Robot links meet face to face at round lips, and we need a clamp that pulls them together from outside. Straight keys can reach it only from the side.

Datum: the plane where the faces meet.
- Each lip is 98 mm across and 2.2 mm thick at its rim. Its back slopes at 15° down to a neck of 92 mm.
- The faces touch from 67 to 98 mm diameter.
- The shoulders beyond the necks are 11.5 mm apart.
- A rubber ring is stretched over the clamp afterwards, so it may be 115 mm across at most.

The joint passes 150 N m, as twist or as bending. A dowel sets the angle and helps with twist. The clamp must come off for service. There are five such couplings in each arm, and 50 arms a year.

Sloping lips call for a V groove that wedges them together as it is drawn inward. A closed ring wouldn't pass over them, so the clamp is two equal halves, with 1 mm between their ends to draw up.

Each end pair has one tangential M3 screw, of class 12.9: one of class 8.8 would yield at 3.2 kN. At 3.4 kN per screw the wedge gives 2π × 3.4 / (2 × tan 23°) = 25 kN, counting 8° for friction. Friction between the faces then holds about 0.14 × 25,000 × 0.042 = 147 N m, and the dowel bears the rest.

The groove has 15° flanks and stands 0.4 mm off rim and neck, so only the flanks bear. The clamp is 113.6 mm across and 11.1 mm wide.

Each half has a seat for a screw's head at one end and a thread at the other. That thread needs strong metal: aluminium 7075-T6. Blanks are laser cut, turned in pairs, then drilled.

CAD program (build123d, mm):

```python
"""Large V clamp."""

from collections import namedtuple
from math import radians, tan
from types import SimpleNamespace
from build123d import *

PITCH = {2: 0.4, 2.5: 0.45, 3: 0.5, 4: 0.7, 5: 0.8, 6: 1, 8: 1.25, 10: 1.5, 12: 1.75}
CLEARANCE = {2: 2.4, 2.5: 2.9, 3: 3.4, 4: 4.5, 5: 5.5, 6: 6.6, 8: 9, 10: 11}
Y = (0, 1, 0)
Bore = namedtuple("Bore", "at along d depth tap pitch thread sink ream blind", defaults=(0, 0, 0, 0, False, False))
SHOULDER_OFFSET = 135.85
BRAKE_BEND = 3
BOARD_T = 1.6
TOP_STANDOFF = 8
SOLENOID_H = 12
FLANK = 15
V_CLAMP_ROOM = 0.4
V_CLAMP_SPLIT = 1


def joint_size(**sizes):
    """One size of joint. z runs from the output to the lid, the side port looks along x"""
    j = SimpleNamespace(**sizes)
    j.port_r = j.r - 0.5
    j.band_r = j.port_r - j.band
    j.out = j.mouth - 0.5  # the gear's output face
    j.seat = j.out + j.gear_len  # the gear's seat in the housing
    j.stack_z = j.seat + j.winding + 2
    j.deck = j.stack_z + j.stack  # the carrier's seat
    j.roof = j.deck + j.winding + 1
    j.carrier_top = j.deck + j.carrier_t
    j.star_z = j.carrier_top + SOLENOID_H + 1
    j.nut_z = j.star_z + j.star_t + 1
    j.disc_z = j.nut_z + j.nut_h + 0.5
    j.board_z = j.carrier_top + j.standoff
    j.post_top = j.board_z + BOARD_T + TOP_STANDOFF
    j.lid_floor = j.post_top + j.lid_screw - 4
    j.web_z = j.out - j.web
    j.parting = -j.land / 2  # where a coupling's faces meet, from its outer shoulder
    j.pin_angle = 180 + 180 / j.gear_screws
    j.holder_r = j.stator_r - j.stator_rim + 1.5
    j.star_tip = j.solenoid_at + 1
    j.notch_at = j.board_r - 0.5  # where leads pass the board's rim
    j.brake_plug_at = j.notch_at - 2 * BRAKE_BEND
    j.port_plug_at = j.notch_at - 2 * j.bend
    j.front_z = j.web_z + j.tube_seat + 0.5
    j.wave_z = j.front_z + j.front[2] + j.wave_screw + 1.5
    return j


LARGE = joint_size(
    name="Large", r=59, wall=4.5, mouth=-62, face=-64.5, port=SHOULDER_OFFSET - 64.5, rim=36, port_room=51.5, port_wall=4.5,  # housing
    land=11.5, band=1.7, pilot_r=33, neck_r=46, lip_r=49, lip=2.2, pin=(5, 12), ring_screw=3, ring_len=12, ring_at=53.6, ring_seat=4, ring_sink=6.5,  # coupling
    frame=25, gear_r=55, gear_len=34, gear_ring=24, gear_circle=51, gear_screw=4, gear_screws=12, gear_turn=0, gear_screw_len=30,  # strain wave unit
    out_r=42.5, out_bore=32, out_circle=38.5, out_screw_len=12, out_grip=3.5, web=5, wave_h=14, wave_bore=14, wave_circle=18, wave_screw=3, wave_screw_len=20,
    stator_r=42.5, stack=13, winding=5.5, gap_r=31.5, rotor_bore=25.5, stator_rim=2, seal=(45, 52, 4), holder_wall=3,  # frameless motor, and the seal between it and the gear
    front=(25, 37, 7), rear=(30, 42, 7), preload=(35, 41.6, 0.5, 2, 75),  # bearings 6805 and 6806, and their wave washer: bore, outside, sheet, working height, N
    shaft_bore=10.5, nut_thread=27, nut_pitch=1, nut_r=19, nut_h=6.5, nut_screw=(3, 5),
    carrier_r=52, carrier_t=10, carrier_circle=47, carrier_screw=3, carrier_screw_len=16,
    solenoid_at=32.5, cushion=2, block_screw=(4, 20), block_screw_at=(45, 10), star_t=2, star_arm=(10, 3), star_root=(20, 6), star_hub=(14.5, 10), wave_t=0.5, waves=5, wave_load=360,  # brake
    tube_r=9.5, tube_wall=1.5, tube_seat=4, disc_r=24, disc_bore=24, standoff=30, standoff_circle=46, board_r=51, lid_screw=16,
    bend=10, shaft_plug_at=22, plug_h=21, seats=(-5.5, -0.5, 7), phase_lead=1.6, motor_plug_at=39.5, motor_plug_h=22, motor_pitch=5.08,  # plugs: radius, height as mated, and the cores' places in them
    lid=((59, 0, 45, 18), (55.5, 2, 55, 11.5), (48, 6, 64.5, 4), (40, 9, 69, 0)),  # sections: radius, shift, height, slant
    gear_mean=108, rated=105, peak=150)  # 1.4 N m x 101 x 0.75


def outline(points, plane=Plane.XY):
    """A closed sketch through corners (u, v) or (u, v, radius)."""
    with BuildSketch() as sketch:
        with BuildLine():
            Polyline(*[p[:2] for p in points], close=True)
        make_face()
        for u, v, radius in (p for p in points if len(p) > 2):
            fillet(sketch.vertices().sort_by_distance((u, v, 0))[0], radius)
    return plane * sketch.sketch


def half_section(points):
    """The sketch of a turned piece, from (radius, z)."""
    return outline(points, Plane.XZ)


def plain(at, along, d, depth, ream=False, blind=False):
    return Bore(tuple(at), tuple(along), d, depth, ream=ream, blind=blind)


def clear(at, along, screw, depth):
    return plain(at, along, CLEARANCE[screw], depth)


def tapped(at, along, screw, thread, pitch=0, through=False):
    pitch = pitch or PITCH[screw]
    return Bore(tuple(at), tuple(along), round(20 * (screw - pitch)) / 20, thread + (0 if through else 2.5 * pitch), screw, pitch, thread)


def drill(bores):
    """Cuts the holes into the part that is being built; threads stand at their major diameter."""
    tools = []
    for b in bores:
        mouth = Plane(b.at, z_dir=b.along)
        tools.append(Solid.make_cylinder(b.d / 2, b.depth, mouth))
        if b.tap:
            tools.append(Solid.make_cylinder(b.tap / 2, b.thread, mouth))
        if b.blind:
            tools.append(Solid.make_cone(b.d / 2, 0, 0.3 * b.d, mouth.offset(b.depth)))
        if b.sink:
            tools.append(Solid.make_cone(b.sink / 2, b.d / 2, (b.sink - b.d) / 2, mouth))
    add(tools, mode=Mode.SUBTRACT)


def flank(j, radius):
    """A lip's thickness at that radius."""
    return j.lip + (j.lip_r - radius) * tan(radians(FLANK))


def v_clamp_profile(j):
    half, cheek, floor = j.land / 2 - 0.2, j.neck_r + V_CLAMP_ROOM, j.lip_r + V_CLAMP_ROOM
    side = [(j.band_r, half), (cheek, half), (cheek, flank(j, cheek)), (floor, flank(j, floor))]
    return side + [(r, -z) for r, z in side[::-1]]


def v_clamp_bores(j):
    """The screw's hole at one end, the thread for the other half's screw at the other, and the room for the head."""
    split_face = V_CLAMP_SPLIT / 2
    return [clear((j.ring_at, split_face, 0), Y, j.ring_screw, j.ring_seat), tapped((-j.ring_at, split_face, 0), Y, j.ring_screw, j.ring_len - j.ring_seat + 0.5),
            plain((j.ring_at, j.ring_seat, 0), Y, j.ring_sink, j.r / 2)]


j = LARGE

with BuildPart() as half:
    revolve(half_section(v_clamp_profile(j)), Axis.Z)
    split(bisect_by=Plane.ZX.offset(V_CLAMP_SPLIT / 2))
    drill(v_clamp_bores(j))

result = half.part
```
